This piece links a toy robot's torso to its left forearm. Datum: the shoulder axis, with x = 0 at the arm's side of the torso bearing and x outward.
- Torso bearing, in two halves that close round the arm: 9.0 mm bore from x -2.4 to -9.2, then a chamber 11.8 mm across to x -14. Its collar's face is at x -0.3.
- Shoulder brake: a rubber ring, 8.5 mm bore and 1.5 mm cord, at x -1.1 in an 11.2 mm seat.
- Elbow axis: parallel, at x 12.5 and 30 mm below. The forearm's fork is 11.2 mm wide inside and carries a 2.5 mm steel pin.
- Elbow brake: a ring of 5 mm bore and 2 mm cord, to be squeezed 0.3 mm against the fork's inner cheek.
- The forearm, when level, has a cross wall 5.7 mm ahead of the elbow axis, with its lower edge 1 mm above that axis, and leans 6° forward from there to its top, 12.5 mm above the axis; the elbow must stop against it, straight and at 90°.
- 90 N pull down at the elbow.
- 100,000 a year.

The torso closes round the arm, so the shoulder can be a plain flanged peg with no snap. It is 8.8 mm thick with a 3.8 mm core hole. The pull gives 90 × 14.9 / 65 mm³ = 21 MPa where it enters the bore, well below the 42 MPa that ABS bears briefly. An 11.2 mm flange keeps it in, and a tapered nose spreads the rubber ring as it is pushed on.

The elbow end is an 11 mm wide knuckle with a 2.7 mm eye for the pin. The ring's seat is 1.5 mm deep: the ring stands 0.5 mm proud, 0.2 mm of play takes some, and 0.3 mm of squeeze is left.

A toe 3 mm thick reaches 8 mm past the elbow axis and meets the cross wall when the arm is straight. At 90° the knuckle's front meets the same wall.

It is injection moulded in grey ABS, drawn front to back, and cored from behind with one cross rib.

CAD program (CadQuery, mm):

```python
"""Left upper arm."""

import math
import cadquery as cq

FRONT, PLAN = cq.Plane.named("XZ"), cq.Plane.named("XY")


def rect(u0, u1, v0, v1):
    return [(u0, v0), (u1, v0), (u1, v1), (u0, v1)]


ELBOW_X, UPPER_ARM = 12.5, 30
DRAFT, RELIEF_DRAFT = 1, 0.7
TAPER, RELIEF_TAPER = math.tan(math.radians(DRAFT)), math.tan(math.radians(RELIEF_DRAFT))
RIB = 1.1
LINE_W = 0.4
LINE_DEEP = 0.3
PLAY, LEAD = 0.2, 0.4  # on the diameter of a bearing and across a fork; lead-in chamfers
PIN_D = 2.5
PIN_EYE = PIN_D + PLAY
BRAKE_BORE = 5
BRAKE_CORD = 2
ELBOW_SQUEEZE = 0.3
RING_BORE = 8.5
PEG_D, PEG_L, PEG_BORE, PEG_FLANGE_D, PEG_FLANGE_T, PEG_NOSE = 8.8, 9.2, 3.8, 11.2, 1.6, 2.2
COLLAR_D = 14.6
SHOULDER_RING = [(0, 9.6, 13.7), (2, 8.9, 13), (4.2, 7.8, 11.7)]
SHOULDER_CAP = [(3.5, 7.8, 11.7), (6, 6.5, 9.8), (8.3, 4.7, 6.9), (10, 2.1, 3)]
CAP_LINE = [(4.7, 12), (4.7, -3.6)]
KNUCKLE_HALF, KNUCKLE_R = 5.5, 5.5
ARM_DEPTH, ARM_CREASE = 7.3, -13.7
ARM_LEAN = (ARM_DEPTH - KNUCKLE_R) / (UPPER_ARM + ARM_CREASE + 0.5)
ARM_BAR = [(1, 0.8, 9.2, 4, 1, 1.2), (-4, 0.7, 12.5, 5.7, 1.2, 1.8), (ARM_CREASE, 0.7, ELBOW_X + KNUCKLE_HALF, ARM_DEPTH, 4.6, 2),
           (-22.1, ELBOW_X - KNUCKLE_HALF, ELBOW_X + KNUCKLE_HALF, 7, 1.5, 1.5), (-39, ELBOW_X - KNUCKLE_HALF, ELBOW_X + KNUCKLE_HALF, 7, 1.2, 1.2)]  # z, x from, x to, depth, chamfers
TOE_L, TOE_FACE, TOE_T = 8, 1, 3  # stops the straight elbow
ARM_ROOMS = [[(2.5, [(2.9, 7.4), (5.4, 5.8), (7.6, 1), (8, -3), (3, -8)]), (5.4, [(3, 4.1), (4.3, 3.2), (5.4, 0.5), (5.4, -2), (3.1, -4.5)])],
             [(2.5, [(8, -1), (16.2, -14), (16.2, -26.8), (10.8, -26.8), (8.8, -21.6), (3, -12.8), (3.1, -4)]),
              (5, [(7.2, -7), (14.5, -14.3), (14.8, -20.6), (11, -20.6), (8.9, -18.6), (5, -12.3), (4.5, -8)])]]
ARM_PAD = [(-1.2, [(7.6, -2), (12.8, -11.2), (5.7, -11.2), (2.7, -6)]), (1, [(7, -4), (10.2, -9.5), (7, -9.5), (4.8, -6)])]
ARM_FACE = cq.Plane(origin=(0, -5, 0), xDir=(1, 0, 0), normal=(0, -1, (ARM_BAR[2][3] - ARM_BAR[1][3]) / (ARM_BAR[1][0] - ARM_CREASE)))
ARM_RIVET, RIVET_D = (7.1, -6.6), 1.4
ARM_DIMPLES, ARM_DIMPLE, ARM_DIMPLE_STEP, DIMPLE_FLOOR = 2, [(2.6, -10), (3.6, -10.8), (3.3, -12), (2.3, -11.2)], (1.2, -2.3), 4.2


def grown(points, by):
    """An outline moved outward."""
    corners = [cq.Vector(*p) for p in points]
    edges = list(zip(corners[-1:] + corners, corners))
    turn = cq.Vector(0, 0, math.copysign(1, sum(a.cross(b).z for a, b in edges)))
    normals = [(b - a).normalized().cross(turn) for a, b in edges]
    moved = [c + (a + b) * (by / (1 + a.dot(b))) for c, a, b in zip(corners, normals, normals[1:] + normals[:1])]
    return [(m.x, m.y) for m in moved]


def hull(rows, plane=FRONT):
    """A ruled loft through rows (level, outline)."""
    sections = [cq.Wire.makePolygon([plane.toWorldCoords((x, y, level)) for x, y in points[-1:] + points[:-1]], close=True)
                for level, points in rows]
    return cq.Workplane(obj=cq.Solid.makeLoft(sections, True))


def ovals(rows, grow=0):
    """A loft along x through half ellipses (x, depth, half height) in front of y = 0, with drafted ends."""
    sections = []
    for k, (x, depth, half) in enumerate(rows):
        along = k / (len(rows) - 1)
        arc = cq.Edge.makeEllipse(half + 1.1 * grow, depth + 1.1 * grow, angle1=0, angle2=180)
        outline = cq.Wire.assembleEdges([arc, cq.Edge.makeLine(arc.endPoint(), arc.startPoint())])
        plane = cq.Plane(origin=(x + grow * along, 0, 0), xDir=(0, 0, 1), normal=(1, 1.5 * TAPER * (1 - 2 * along), 0))
        sections.append(outline.moved(cq.Location(plane)))
    return cq.Workplane(obj=cq.Solid.makeLoft(sections))


def pin_eye(half, squeeze, end):
    """Cutter along x for the link that turns in a fork: the brake ring's snug seat in the face at -half, a lead-in, and the running bore."""
    eye, seat, floor = PIN_EYE / 2, BRAKE_BORE / 2 + BRAKE_CORD, BRAKE_CORD - squeeze - PLAY - half
    return (
        cq.Workplane("XZ")
        .polyline([(-half - 0.3, 0), (-half - 0.3, seat + 0.3), (0.3 - half, seat), (floor, seat - 0.02),
                   (floor, eye + LEAD), (floor + LEAD, eye), (end, eye), (end, 0)])
        .close()
        .revolve(360, (0, 0, 0), (1, 0, 0))
    )


sections = []
for z, x0, x1, depth, inner, outer in ARM_BAR:
    half = [(x0 + 0.15, depth - inner), (x0 + 0.15 + inner, depth), (x1 - 0.15 - outer, depth), (x1 - 0.15, depth - outer)]
    sections.append((z, [(x0, 0), *half, (x1, 0), *((x, -y) for x, y in half[::-1])]))

elbow, toe = -UPPER_ARM, -UPPER_ARM - TOE_L
profile = (
    cq.Workplane("YZ", origin=(-5, 0, 0))
    .moveTo(-KNUCKLE_R - ARM_LEAN * (5 - elbow), 5)
    .lineTo(-KNUCKLE_R, elbow)
    .sagittaArc((-TOE_FACE, elbow - KNUCKLE_R + 0.1), -1.25)
    .lineTo(-TOE_FACE, toe)
    .lineTo(TOE_T - TOE_FACE, toe)
    .lineTo(TOE_T - TOE_FACE, elbow - KNUCKLE_R + 0.2)
    .sagittaArc((KNUCKLE_R, elbow), -1.1)
    .lineTo(KNUCKLE_R + ARM_LEAN * (5 - elbow), 5)
    .close()
    .extrude(30)
)
arm = hull(sections[::-1], PLAN).intersect(profile)

for rows in (SHOULDER_RING, SHOULDER_CAP):
    front = ovals(rows)
    arm = arm.union(front.add(front.mirror("XZ")))

# Panel line in the shoulder cap
(line_x, line_top), (_, line_bottom) = CAP_LINE
line = rect(line_x - LINE_W / 2, line_x + LINE_W / 2, line_bottom, line_top)
change = RELIEF_TAPER * (9 - 1) / 2
arm = arm.cut(hull([(1, grown(line, -change)), (9, grown(line, change))]).cut(ovals(SHOULDER_CAP, -LINE_DEEP)))

# Pad with a dummy rivet head
pad_top = ARM_PAD[1][0]
rivet = cq.Solid.makeCone(RIVET_D / 2 + 0.3, RIVET_D / 6, 0.7, ARM_FACE.toWorldCoords((*ARM_RIVET, pad_top - 0.3)), ARM_FACE.zDir)
arm = arm.union(hull(ARM_PAD, ARM_FACE).add(rivet))

for k in range(ARM_DIMPLES):
    floor = DIMPLE_FLOOR + 0.4 * k
    dimple = [(x + k * ARM_DIMPLE_STEP[0], z + k * ARM_DIMPLE_STEP[1]) for x, z in ARM_DIMPLE]
    arm = arm.cut(cq.Workplane("XZ").workplane(offset=floor).polyline(dimple).close().extrude(12 - floor))

# Flanged shoulder peg; the O-ring is pushed on over its tapered nose
hub, peg, flange, neck = COLLAR_D / 2, PEG_D / 2, PEG_FLANGE_D / 2, -PEG_L - PLAY / 2
end = neck - PEG_FLANGE_T - PEG_NOSE
arm = arm.union(
    cq.Workplane("XZ")
    .moveTo(1, 0)
    .lineTo(1, hub)
    .lineTo(0.02, hub)
    .lineTo(-0.02, peg + 0.5)
    .sagittaArc((-0.55, peg), 0.14)
    .lineTo(neck, peg)
    .lineTo(neck - 0.03, flange - 0.3)
    .lineTo(neck - 0.3, flange)
    .lineTo(neck - PEG_FLANGE_T, flange)
    .lineTo(end, RING_BORE / 2 - 0.2)
    .lineTo(end, 0)
    .close()
    .revolve(360, (0, 0, 0), (1, 0, 0))
)

# Cored from behind, with one cross rib
rib_outline = rect(-5, 25, ARM_CREASE - RIB, ARM_CREASE)
rib = hull([(-8, rib_outline), (9, grown(rib_outline, TAPER * 17))])
for rows in ARM_ROOMS:
    level, mouth = rows[0]
    arm = arm.cut(hull([(-12, grown(mouth, (12 + level) * TAPER)), *rows]).cut(rib))

bore = cq.Solid.makeCone((PEG_BORE + 0.3) / 2, PEG_BORE / 2, 0.3 - end, cq.Vector(end, 0, 0), cq.Vector(1, 0, 0))
arm = arm.cut(cq.Workplane(obj=bore))
arm = arm.cut(pin_eye(KNUCKLE_HALF, ELBOW_SQUEEZE, KNUCKLE_HALF + 1).translate((ELBOW_X, 0, -UPPER_ARM)))

result = arm
```
